Behind a mower's charging tower stands a column that carries a tipping roof. Zero is the plinth's top, on the centre line under the hinge pins.

- Plinth: 3.9 mm screws from below, 81 mm back and 220 to each side, 179 back and 83 to each side.
- Two hinge brackets: the same screws from below; seats 300 up, 60 to each side, 21, 34 and 75 back.
- Grab handle on top: two 2.9 mm screws from below, 50 back, 28 to each side, 318 up.
- Two roof latches: pivots 61 ahead, 204 to each side. Hooks 275 to 287 up, inner face 60.3 mm from the pivot, pointing back and 15° inward when shut, 27° when free.
- Tower: 57 back, 110 to each side, 255 up. Its 6 mm cord leaves at the back, 40 to the right as seen from ahead.

The roof weighs 1.5 kg, centred 350 mm ahead. Its rear edge lies 13.5 mm ahead, and it tips up by 100° about the hinge pins, 323 up. Outdoors, 60,000 a year.

Every screw comes from below, so the column is a hood, open below and ahead, and all bosses face down. One core then forms the whole inside, and the tool opens straight. PP suits the large, tough outdoor shell.

It is 3 mm thick and about 337 mm high. The half width shrinks from 251 mm near the foot to 182 mm near the top, which gives draft and leaves the tower free. The foot flares by 7 mm onto the plinth.

The roof hangs ahead and pries at the brackets. With 7.4 N a side, 425 mm ahead of the rear screw, the front two screws share about 7.4 × 425 / 47.5 = 66 N. Deep ribs run 27 mm to either side of each screw row, with cross ribs through the bosses.

For each latch a 4.2 mm rib stands 0.4 mm in front of the shut hook, and a second rib ends its swing at 12°. A notch 12 mm wide and high passes the cord.

The part in CadQuery (millimetres):

```python
"""Garage column. x runs back, y to the left as seen from ahead, z up; the brief's zero lies at (1036, 0, 45)."""

import math
import cadquery as cq

WALL, DRAFT = 3.0, 1.5
BOSS = 8.4
PILOT = 3.1
SMALL_CLEAR = 3.3
PLINTH_Z = 45
COLUMN_X = 1025
COLUMN = [(45, [(1232, 0), (1225, 70), (1198, 138), (1148, 200), (1090, 243), (1020, 251)]),
          (165, [(1201, 0), (1195, 66), (1173, 129), (1131, 190), (1080, 229), (1018, 236)]),
          (270, [(1173, 0), (1168, 62), (1150, 121), (1114, 179), (1069, 214), (1015, 221)]),
          (325, [(1154, 0), (1150, 58), (1134, 111), (1102, 166), (1061, 201), (1012, 208)]),
          (354, [(1131, 0), (1127, 54), (1113, 100), (1087, 146), (1051, 174), (1010, 182)])]
COLUMN_FLARE, CORD_NOTCH = [(0, 7), (4, 3.6), (11, 1.2), (26, -0.4)], (-40, 12)  # height and width of the foot's blend
COLUMN_CAP = [(1104, 0), (1102, 44), (1094, 80), (1072, 98), (1042, 103), (1005, 104)]
CAP_SLOPE = 0.17
CAP_Z = 381
COLUMN_SCREWS = [(1117, 220), (1215, 83)]
LATCH = (975, 204, 332)
LATCH_TURN = 15
LATCH_SWING = 12
LATCH_HOOK = (60.3, 66.5, 9)
HINGE = (1036, 60, 368)
BRACKET_SEAT = 345
BRACKET_SCREWS = (1057, 1070, 1111)
COLUMN_RIB = [(1030, 338), (1100, 322), (1150, 270), (1190, 190)]
HANDLE_SCREW = (1086, 28, 363)


def tan(degrees):
    return math.tan(math.radians(degrees))


def both(sites):
    """Each site on the left, and its mirror on the right."""
    return [(s[0], side * s[1], *s[2:]) for s in sites for side in (1, -1)]


def centred(x, y, length, width):
    return x - length / 2, x + length / 2, y - width / 2, y + width / 2


def taper(x0, x1, y0, y1, z0, z1, draft=DRAFT):
    """The rectangle raised from z0 to z1, narrowing by the draft."""
    length, width = abs(x1 - x0), abs(y1 - y0)
    less = 2 * abs(z1 - z0) * tan(draft)
    return (
        cq.Workplane("XY", origin=((x0 + x1) / 2, (y0 + y1) / 2, z0))
        .rect(length, width)
        .workplane(offset=z1 - z0)
        .rect(length - less, width - less)
        .loft(ruled=True)
        .val()
    )


def pin(x, y, z0, z1, d, draft=0.6):
    """A round of diameter d at z0 that narrows toward z1; a negative draft widens it."""
    height = z1 - z0
    return cq.Solid.makeCone(d / 2, d / 2 - height * tan(draft), height, cq.Vector(x, y, z0))


def boss(x, y, face, root, d=BOSS):
    return pin(x, y, face, root, d, -0.8)


def drilled(x, y, z0, z1, d):
    return cq.Solid.makeCylinder(d / 2, z1 - z0, cq.Vector(x, y, z0))


def pilot(x, y, face, room):
    """A screw's pilot hole, cored from its boss's face right up to the wall that closes the room."""
    return pin(x, y, face, face + 50, PILOT, 0.5).intersect(room)


def moved(points, inset=0, rise=0):
    """Half a ring, from end to end, moved inward and up."""
    out, way = [], math.copysign(1, points[0][0] - points[-1][0])
    for k, (x, y, z) in enumerate(points):
        if 0 < k < len(points) - 1:
            before, after = points[k - 1], points[k + 1]
            inward = cq.Vector(before[1] - after[1], after[0] - before[0], 0).normalized() * way
        else:
            inward = cq.Vector(way if k else -way, 0, 0)
        out.append((x + inward.x * inset, y + inward.y * inset, z + rise))
    return out


def ring(points):
    """The smooth closed curve through half a ring and its mirror, as its left and right edge."""
    return [
        cq.Edge.makeSpline(
            [cq.Vector(x, s * y, z) for x, y, z in points],
            tangents=[cq.Vector(0, s * points[1][1], 0), cq.Vector(0, -s * points[-2][1], 0)],
            parameters=list(range(len(points))),
            scale=False,
        )
        for s in (1, -1)
    ]


def skin(rings):
    """A solid ruled from ring to ring, capped at both ends."""
    curves = [ring(r) for r in rings]
    faces = [cq.Face.makeRuledSurface(p, q) for a, b in zip(curves, curves[1:]) for p, q in zip(a, b)]
    caps = [cq.Face.makeFromWires(cq.Wire.assembleEdges(c)) for c in (curves[0], curves[-1])]
    return cq.Solid.makeSolid(cq.Shell.makeShell(faces + caps)).fix()


def cap_top(x):
    return CAP_Z - CAP_SLOPE * (x - COLUMN_X)


def between(a, b, t):
    return tuple(p + (q - p) * t for p, q in zip(a, b))


def halfway(a, b):
    return [between(p, q, 0.5) for p, q in zip(a, b)]


def column_body(inset):
    def close(half):
        return half + [(930, half[-1][1] - 8), (880, half[-1][1] / 2), (870, 0)]

    foot, low, middle, *high = [
        moved([(x, y, z) for x, y in close(half)], inset, -inset * (0.8 if z > 350 else 0.3)) for z, half in COLUMN
    ]
    rings = [foot, halfway(foot, low), low, halfway(low, middle), middle, *high]
    cap = [(x, y, cap_top(x) - inset) for x, y in close(COLUMN_CAP)]
    body = cq.Solid.makeLoft([cq.Wire.assembleEdges(ring(r)) for r in rings])

    def lean(up):
        return [between(a, b, up / (b[2] - a[2])) for a, b in zip(*rings[:2])]

    flare = skin([moved(lean(up), -wider) for up, wider in COLUMN_FLARE])
    return body.fuse(skin([rings[-1], cap])).fuse(flare).clean()


def latch_place(side):
    return cq.Location((LATCH[0], side * LATCH[1], LATCH[2]), (0, 0, -side * LATCH_TURN))


def latch_ribs(side):
    """The keeper, behind which a latch's hook lies, and the rib that ends its swing."""
    (near, far, half), (_, y, z), turn = LATCH_HOOK, LATCH, math.radians(LATCH_TURN + LATCH_SWING)
    end = y - far * math.sin(turn) - half * math.cos(turn) - 0.05
    return [taper(near - 4.6, near - 0.4, side * 2.25, side * 30, -13, 38, draft=-0.6).moved(latch_place(side)),
            taper(COLUMN_X + 2, COLUMN_X + 20, side * end, side * (end - 2.2), z - 10, 380, draft=-0.6)]


def deep_rib(y, edge, high):
    """A rib that stands that high on its lower edge (x, z)."""
    top = 0.9 + high * tan(0.5)
    sections = [
        cq.Wire.makePolygon(
            [cq.Vector(x, y - 0.9, z), cq.Vector(x, y + 0.9, z),
             cq.Vector(x, y + top, z + high), cq.Vector(x, y - top, z + high)],
            close=True,
        )
        for x, z in edge
    ]
    return cq.Solid.makeLoft(sections, True)


seats, (notch_y, notch) = both([(x, HINGE[1]) for x in BRACKET_SCREWS]), CORD_NOTCH

room = column_body(WALL).cut(
    *[boss(x, y, BRACKET_SEAT, 390) for x, y in seats],
    *[boss(x, y, z - WALL, 390, 12) for x, y, z in both([HANDLE_SCREW])],
    *[boss(x, y, PLINTH_Z - 2, 120, BOSS - 1.2) for x, y in both(COLUMN_SCREWS)],
    *[deep_rib(s * HINGE[1] + d, COLUMN_RIB, 110) for s in (1, -1) for d in (-27, 27)],
    *[taper(*centred(x, y, 2, 54), BRACKET_SEAT + 0.5, 390, draft=-0.5) for x, y in seats],
    *latch_ribs(1),
    *latch_ribs(-1),
).clean()

part = column_body(0).cut(room).clean()
part = part.cut(
    taper(800, COLUMN_X - 3.3, -300, 300, 0, 420, draft=-0.6),
    taper(*centred(1230, notch_y, 50, notch), PLINTH_Z + notch, PLINTH_Z - 1, draft=-DRAFT),
).clean()

seat_room, foot_room = column_body(WALL - 0.4), column_body(WALL - 0.9)
part = part.cut(
    *[pilot(x, y, BRACKET_SEAT, seat_room) for x, y in seats],
    *[pilot(x, y, PLINTH_Z, foot_room) for x, y in both(COLUMN_SCREWS)],
    *[boss(x, y, z, 390, 7) for x, y, z in both([HANDLE_SCREW])],
).clean()
part = part.cut(*[drilled(x, y, z - WALL, z, SMALL_CLEAR) for x, y, z in both([HANDLE_SCREW])]).clean()

result = cq.Workplane(obj=part)
```
